This lid closes the watertight box of a hosed-down outdoor mower and carries its floating shell; 3,000 a year. Heights count from the sealing face, x and y from the rear axle's middle. The lower box brings a foam cord round x ±170 (front ±190), y 148 to −448, 5 mm pins at (±178, −116), and screw points at (±55, 156), (±166, 112), (±178, −62), (±178, −170), (±150, −280), (±198, −378), (±68, −456). Inside, the height drive reaches 63 mm, and a 124 mm antenna board at y −20 reaches 95. Four sprung posts at (±112, −296) and (±128, 60) have 23 mm feet at height −15 and pull up with 70 N each. Sensors inside read magnets in those feet, and others about 72 mm up at (0, −215), (70, 88) and (±25, 64), through at most 2.5 mm of closed wall. A stop rocker swings on 4 mm pins at y 96, height 83, against a 12 mm spring at (0, 126). Sealed snap-in fittings need openings: a vent 12 mm at (−125, −60), a start button 14 mm at (−53, 122), a main switch 19.1 x 12.8 mm at (58, 122) and two lamps 8 mm at (−68, 116) and (−68, 128). The antenna board hangs on four screws on a 110 mm circle, and a radio antenna at (−55, −112) on two, 60 mm apart; each post's cap and each sensor board takes two, 40 mm apart.

The contents set three levels: a low deck at 9 mm for the posts, a roof at 69 mm over the height drive, and a round turret to 109 mm over the antenna. Glass-filled polypropylene takes up hardly any water and lets radio signals through, and injection moulding forms the levels, bosses and hinge lugs in one piece. The general wall is 4 mm.

Each post stands in a blind well 24 mm deep with a 2 mm floor, so its magnet is read without a hole. Over the other four sensors the roof is thinned from inside to 2.5 mm. Screw bosses beside each well take the 70 N pull. One locating hole is round and the other is a slot, so that differences in shrinkage between the halves cannot jam the pins. Flanks lean 2 to 3° for release, and ribs stiffen the low deck.

The part in CadQuery (millimetres):

```python
"""Upper chassis. z counts from the ground: the sealing face lies at z = 165. Each well is drawn from the deck, at z = 174."""

import math
import cadquery as cq

ANTENNA_WINDOW = (79.3, -20)
BUMP_MAGNETS = ((0, -215), (70, 88))
POSTS = ((112, -296), (128, 60))
PILOT = 3.1
CLEAR = 4.5
SMALL_PILOT = 2.3
SMALL_DEPTH = 9
BOSS_D = 8.2
SMALL_BOSS_D = 6.2
FLOOR = 2.5
BOARD = 1.6
CORNER, HULL_CORNER, ROOT = 1.2, 2, 0.8  # inside radii of mouldings: between walls, between the chassis' walls, and at the roots of ribs and bosses
PRESS = 0.08
SEAL_Z = 165
DECK_Z = 174
ROOF_Z = 234
TURRET_Z = 274
LID = 4
CHASSIS = ((0, 146, 0), (118, 146, 25), (168, 96, 25), (168, -188, 25), (140, -222, 25), (140, -322, 25), (188, -348, 20), (188, -412, 22), (122, -418, 25), (86, -446, 25), (0, -446, 0))
HOUSE = ((0, 142, 0), (90, 142, 18), (90, -258, 30), (56, -280, 25), (0, -280, 0))
TURRET_D = 142
CHASSIS_SCREWS = ((55, 156), (166, 112), (178, -62), (178, -170), (150, -280), (198, -378), (68, -456))
LID_PIN_AT, LID_PIN = (178, -116), (5, 6)  # they locate the upper chassis
FLANGE = 6.5
HALL_HOLES, HALL_SIZE = 40, (48, 16)
ROOF_BOARD_Z = ROOF_Z - 3
NAV_BOARD_Z = 246
NAV_HOLE_R = 55
GROMMET_HOLE, SENSOR_LEAD = 12, 3.5
VENT_AT = (-125, -60)
AERIAL_AT = (-55, -112)
AERIAL_HOLES = ((0, 30), (0, -30))
LID_FORK_X, LID_FORKS_Y, LID_FORK_Z = 106, (-140, -240), 164
START_AT, START_HOLE, MAIN_SWITCH_AT, STATUS_AT, STATUS_HOLE = (-53, 122), 14, (58, 122), ((-68, 116), (-68, 128)), 8
WELL_D = 25
WELL_DEPTH = 24
WELL_BOARD_Z = -29
STOP_HINGE = (96, 248)
STOP_BUTTON = (80, 28, 126)
STOP_TAIL = (68, 54)
STOP_MAGNET_AT = (25, 64)
STOP_PIN = (4, 12)


def outline(points, plane="XY", z0=0):
    """A closed wire on a plane, or z0 above it, from corners (x, y, radius)."""
    corners, ends = [cq.Vector(p[0], p[1]) for p in points], []
    for i, corner in enumerate(corners):
        before, after = corners[i - 1] - corner, corners[(i + 1) % len(corners)] - corner
        half = before.getAngle(after) / 2
        back = min((points[i][2] if len(points[i]) > 2 else 0) / math.tan(half), 0.47 * before.Length, 0.47 * after.Length)
        ends.append((corner + before.normalized() * back, corner + after.normalized() * back, back))
    wire = cq.Workplane(plane).workplane(offset=z0).moveTo(ends[0][1].x, ends[0][1].y)
    for start, end, back in ends[1:] + ends[:1]:
        wire = wire.lineTo(start.x, start.y)
        if back > 1e-3:
            wire = wire.tangentArcPoint((end.x, end.y), relative=False)
    return wire.close()


def flipped(points):
    return [(-p[0], *p[1:]) for p in points]


def both(half):
    """The corners of a symmetric outline from those of its left half."""
    half = [p for p in half if p[0]]
    return flipped(half) + half[::-1]


def prism(points, z0, z1, plane="XY"):
    """An outline from z0 to z1 along a plane's normal."""
    return outline(points, plane, z0).extrude(z1 - z0).val()


def tapered(points, z0, z1, grow=0, draft=1.5):
    """An outline, grown by so much at z0, that narrows toward z1 by its draft."""
    wire = outline(points, z0=z0)
    if grow:
        wire = wire.offset2D(grow, "intersection")
    return wire.extrude(z1 - z0, taper=draft)


def oblong(w, h, r, x=0, y=0):
    return [(x + a * w / 2, y + b * h / 2, r) for a, b in ((1, 1), (-1, 1), (-1, -1), (1, -1))]


def cone(x, y, z0, z1, d, draft=1.0):
    """A round feature that is d across at z0 and widens toward z1 by its draft."""
    far = d / 2 + abs(z1 - z0) * math.tan(math.radians(draft))
    start, way = cq.Vector(x, y, z0), cq.Vector(0, 0, 1 if z1 > z0 else -1)
    if draft:
        return cq.Solid.makeCone(d / 2, far, abs(z1 - z0), start, way)
    return cq.Solid.makeCylinder(d / 2, abs(z1 - z0), start, way)


def revolved(points):
    """A round solid about z from corners (r, z, radius)."""
    return outline(points, "XZ").revolve(360, (0, 0, 0), (0, 1, 0)).val()


def flared(x, y, z, floor, d, draft=1.0, r=ROOT):
    """A boss that is d across at z, and meets a flat floor with a radius."""
    root, sunk = d / 2 + abs(floor - z) * math.tan(math.radians(draft)), math.copysign(0.5, floor - z)
    boss = revolved(((0, z), (d / 2, z), (root, floor + sunk / 25, r), (root + 2.2 * r, floor + sunk / 25), (root + 2.2 * r, floor + sunk), (0, floor + sunk)))
    return boss.translate(cq.Vector(x, y, 0))


def upright(a, b):
    """A plane across the way from a to b, with its y axis upward, and the distance."""
    along = cq.Vector(*b) - cq.Vector(*a)
    return cq.Plane(origin=(*a, 0), xDir=cq.Vector(0, 0, 1).cross(along), normal=along), along.Length


def rib(a, b, z0, z1, root=2.2):
    """A drafted rib from a to b, with its root at z0."""
    tip = max(root - 2 * abs(z1 - z0) * math.tan(math.radians(0.6)), 0.9)
    place, long = upright(a, b)
    return prism(((-root / 2, z0), (root / 2, z0), (tip / 2, z1), (-tip / 2, z1)), 0, long, place)


def floor_rib(a, b, floor, tip, root=2.2):
    """A drafted rib from a to b that meets a flat floor with a radius on each side."""
    sunk = math.copysign(0.5, floor - tip)
    half = ((root / 2 + 2.2 * ROOT, floor + sunk), (root / 2 + 2.2 * ROOT, floor + sunk / 25), (root / 2, floor + sunk / 25, ROOT), (root / 2 - abs(tip - floor) * math.tan(math.radians(0.6)), tip))
    place, long = upright(a, b)
    return prism(both(half), 0, long, place)


def joined(shapes):
    """Several features as one shape."""
    first, *rest = shapes
    return first.fuse(*rest)


def pairs(points):
    return [*points, *flipped(points)]


def polar(r, angle):
    return r * math.cos(math.radians(angle)), r * math.sin(math.radians(angle))


def pilots(seats, depth, d=PILOT):
    """Blind holes from each seat, upward or with a negative depth downward."""
    return [cone(x, y, z, z + depth, d, -0.5) for x, y, z in seats]


LUG_SEATS = [(x, y, SEAL_Z) for x, y in pairs(CHASSIS_SCREWS)]
NAV_SEATS = [(x, y + ANTENNA_WINDOW[1], NAV_BOARD_Z + BOARD) for x, y in (polar(NAV_HOLE_R, angle) for angle in (45, 135, 225, 315))]
WELLS = [cq.Location((x, y, DECK_Z), (0, 0, 1), math.copysign(90, x)) for x, y in pairs(POSTS)]
STOP_MAGNETS = pairs([STOP_MAGNET_AT])
ROOF_SENSORS = [cq.Location((x, y, ROOF_BOARD_Z), (0, 0, 1), turn) for (x, y), turn in zip((*STOP_MAGNETS, *BUMP_MAGNETS), (180, 180, 0, 90))]
AERIAL_SEATS = [(AERIAL_AT[0] + x, AERIAL_AT[1] + y, ROOF_Z - LID) for x, y in AERIAL_HOLES]


def rim(z0, z1):
    lobes = [cone(x, y, z0, z1, 11.5, -1.5) for x, y in pairs((*CHASSIS_SCREWS, LID_PIN_AT))]
    return tapered(both(CHASSIS), z0, z1, FLANGE).union(joined(lobes))


def lid(wall=0.0):
    """The upper chassis as a solid, or with a wall the room in it."""
    deck = tapered(both(CHASSIS), SEAL_Z, DECK_Z - wall, -0.5 - wall, 2)
    deck = deck.faces(">Z").edges().fillet(HULL_CORNER if wall else CORNER)
    house = tapered(both(HOUSE), SEAL_Z + 1, ROOF_Z - wall, -wall, 2)
    house = house.faces(">Z").edges().fillet(HULL_CORNER + LID - wall)
    turret = cq.Workplane(obj=cone(0, ANTENNA_WINDOW[1], ROOF_Z - 5, TURRET_Z - wall, TURRET_D - 2 * wall, -3))
    turret = turret.faces(">Z").edges().fillet(HULL_CORNER + LID - wall)
    part = deck.union(house).union(turret)
    if not wall:
        part = part.union(rim(SEAL_Z, SEAL_Z + FLOOR))
        # the feet of the deck, the house and the turret bound the holes in the level faces
        feet = [edge for face in part.faces("+Z").vals() for wire in face.innerWires() for edge in wire.Edges()]
        part = part.newObject(feet).fillet(HULL_CORNER)
    return part


def well_ends():
    return [(end * HALL_HOLES / 2, 0) for end in (1, -1)]


STOP_LUG_X = STOP_TAIL[0] / 2 + 2.5


def spring_seat(root, tip):
    """A hollow peg in an end of the stop button's spring."""
    return revolved(((2.7, root), (4.7, root), (4.5, tip), (2.9, tip)))


wall = LID
cup = revolved(((0, -WELL_DEPTH - 2), (WELL_D / 2 + 2.2, -WELL_DEPTH - 2), (WELL_D / 2 + 2.6, -6), (WELL_D / 2 + 4.5, -3.5), (WELL_D / 2 + 4.5, -1), (0, -1)))
cup = cup.fuse(*[flared(x, y, WELL_BOARD_Z, -wall, BOSS_D) for x, y in well_ends()], rib((-HALL_HOLES / 2, 0), (HALL_HOLES / 2, 0), -1.5, -WELL_DEPTH, 2.4))
hollow = revolved(((0, -WELL_DEPTH), (WELL_D / 2 - 0.25, -WELL_DEPTH, 0.7), (WELL_D / 2, -1.5), (WELL_D / 2 + 2.6, -1.5), (WELL_D / 2 + 2.6, 0), (0, 0)))
well_holes = pilots([(x, y, 0) for x, y in well_ends()], -17.5) + pilots([(x, y, WELL_BOARD_Z) for x, y in well_ends()], SMALL_DEPTH, SMALL_PILOT)
hinge_y, hinge_z = STOP_HINGE
ends = [(sensor * cq.Location((x, y, 0))).toTuple()[0] for sensor in ROOF_SENSORS for x, y in well_ends()]
lug = ((hinge_y - 10, ROOF_Z - 1), (hinge_y + 10, ROOF_Z - 1), (hinge_y + 5, hinge_z + 5, 4.5), (hinge_y - 5, hinge_z + 5, 4.5))

chassis = lid()
lugs = [prism(lug, x - 3, x + 3, "YZ").intersect(rib((x, hinge_y - 12), (x, hinge_y + 12), ROOF_Z - 1, hinge_z + 6, 4.2)) for x in (STOP_LUG_X, -STOP_LUG_X)]
chassis = chassis.union(joined(lugs))
bosses = [flared(x, y, z + SMALL_DEPTH + 2, ROOF_Z, SMALL_BOSS_D) for x, y, z in ends + AERIAL_SEATS]
chassis = chassis.union(joined(bosses + [spring_seat(ROOF_Z - 1, ROOF_Z + 5).translate(cq.Vector(0, STOP_BUTTON[2], 0))]))
chassis = chassis.union(joined([floor_rib((side * 80, y), (side * 132, y), DECK_Z, DECK_Z + 10) for side in (1, -1) for y in (-235, -160, -100, -20, 100)]))

chassis = chassis.cut(lid(wall).cut(joined([flared(x, y, z, TURRET_Z - wall, SMALL_BOSS_D) for x, y, z in NAV_SEATS])))
pocket = prism(oblong(HALL_SIZE[0] + 4, HALL_SIZE[1] + 2, 3), -2, 0.5)
chassis = chassis.cut(joined([pocket.moved(sensor) for sensor in ROOF_SENSORS]))  # the roof is thinner over a sensor
chassis = chassis.union(joined([cone(x, y, z, z + 1, SMALL_BOSS_D) for x, y, z in ends]))

forks = []
for x, y in pairs([(LID_FORK_X, y) for y in LID_FORKS_Y]):  # they hold the leads of the front posts
    fork = floor_rib((x - 6, y), (x + 6, y), DECK_Z - wall, LID_FORK_Z - 5, 2.4)
    forks.append(fork.cut(rib((x, y - 3), (x, y + 3), LID_FORK_Z - 6, LID_FORK_Z + 2, SENSOR_LEAD + 0.2)))
chassis = chassis.union(joined(forks))

chassis = chassis.union(joined([cup.moved(well) for well in WELLS]))
chassis = chassis.cut(joined([hollow.moved(well) for well in WELLS]))
chassis = chassis.cut(joined([hole.moved(well) for well in WELLS for hole in well_holes]))

chassis = chassis.cut(joined([cone(x, y, z, z + 4, CLEAR, 0) for x, y, z in LUG_SEATS] + pilots(NAV_SEATS, 21, SMALL_PILOT) + pilots(ends + AERIAL_SEATS, SMALL_DEPTH, SMALL_PILOT)))
chassis = chassis.cut(cq.Workplane("YZ", origin=(-50, *STOP_HINGE)).circle((STOP_PIN[0] - PRESS) / 2).extrude(100))
for (x, y), slot in zip(pairs([LID_PIN_AT]), (0, 1.2)):  # one pin locates it, the other stands in a slot
    seat, d = cq.Workplane("XY", origin=(x, y, SEAL_Z)), LID_PIN[0] + 0.15
    seat = seat.slot2D(slot + d, d) if slot else seat.circle(d / 2)
    chassis = chassis.cut(seat.extrude(FLOOR))
chassis = chassis.cut(cone(*VENT_AT, DECK_Z - wall, DECK_Z, GROMMET_HOLE, 0))
chassis = chassis.cut(joined([cone(*START_AT, ROOF_Z - wall, ROOF_Z, START_HOLE, 0), prism(oblong(19.1, 12.8, 0, *MAIN_SWITCH_AT), ROOF_Z - wall, ROOF_Z), *[cone(x, y, ROOF_Z - wall, ROOF_Z, STATUS_HOLE, 0) for x, y in STATUS_AT]]))

result = chassis
```
